All the lines that run through a robot's arm end at its wrist, where the gripper plugs in. This part holds their fittings. Measure x forward and z up from the wrist pivot.
- It screws to four M6 bosses with flush faces at (235, 148), (345, 148), (235, −60) and (325, −60).
- The housing leaves room from x = 150 to 364 up to z = 5. Its front wall then slopes out to x = 425 at z = 100. Floor and roof are at z = −122 and 172.
- Fittings: five M16 air unions with 24 mm hexagons; a 24-pole socket and a tube entry, each with a 33 mm body, a 46 mm square flange and two M4 screws at (−18, 18) and (18, −18); two motor cables in grommets for 18 mm holes.
- Hoses are pulled and plugged by hand. Dusty hall, 300 a year.

The four bosses are flush, so a flat plate does the job and needs no bend. It is cut by laser from 5 mm S235, tumbled to take off the sharp edges and zinc-plated. At 5 mm it stays stiff when someone pulls on a hose, and the M4 threads get seven turns without nuts.

The five air unions stand in a column at x = 245, 30 mm apart. Their hexagons are 27.7 mm over the corners, so they just pass each other. The socket and the tube entry share a second column at x = 297, with 34 mm holes. The two motor cables go through at x = 345, furthest forward.

The outline uses the room as it is: 142 mm wide at the bottom, then sloping forward with the housing's wall to 174 mm at the top. The laser cuts the plain holes with the outline, and the four M4 threads are drilled and tapped afterwards.

The model, in CadQuery:

```python
"""Wrist bracket, drawn flat: x is forward and y is up from the wrist pivot. Its back, z = 0, lies on the bosses."""

import cadquery as cq

PANEL_T = 5
BRACKET_SCREWS = [(235, 148), (345, 148), (235, -60), (325, -60)]
CLEARANCE = {3: 3.4, 4: 4.5, 5: 5.5, 6: 6.6, 8: 9, 10: 11, 12: 13.5, 16: 17.5, 20: 22}


def shifted(centre, points):
    return [(centre[0] + u, centre[1] + v) for u, v in points]


SOCKET_SCREWS = [(-18, 18), (18, -18)]
BRACKET_AIR, BRACKET_USER, BRACKET_TUBE, BRACKET_LEADS = [(245, z) for z in range(-28, 93, 30)], (297, 100), (297, -12), [(345, 12), (345, 79)]

sheet = (
    cq.Workplane("XY")
    .polyline([(218, -75), (360, -75), (360, 20), (392, 80), (392, 166), (218, 166)])
    .close()
    .extrude(PANEL_T)
    .edges(cq.selectors.BoxSelector((350, 10, 1), (400, 90, PANEL_T - 1)))
    .fillet(20)
    .edges("|Z and >X and >Y")
    .fillet(12)
    .edges("|Z and (<X or <Y)")
    .fillet(6)
)

result = (
    sheet.faces(">Z")
    .workplane(origin=(0, 0, 0))
    .pushPoints(BRACKET_SCREWS)
    .hole(CLEARANCE[6])
    .pushPoints([BRACKET_USER, BRACKET_TUBE])
    .hole(34)
    .pushPoints(BRACKET_LEADS)
    .hole(18)
    .pushPoints(BRACKET_AIR)
    .hole(16.5)
    # M4, tapped through
    .pushPoints(shifted(BRACKET_USER, SOCKET_SCREWS) + shifted(BRACKET_TUBE, SOCKET_SCREWS))
    .hole(4)
)
```
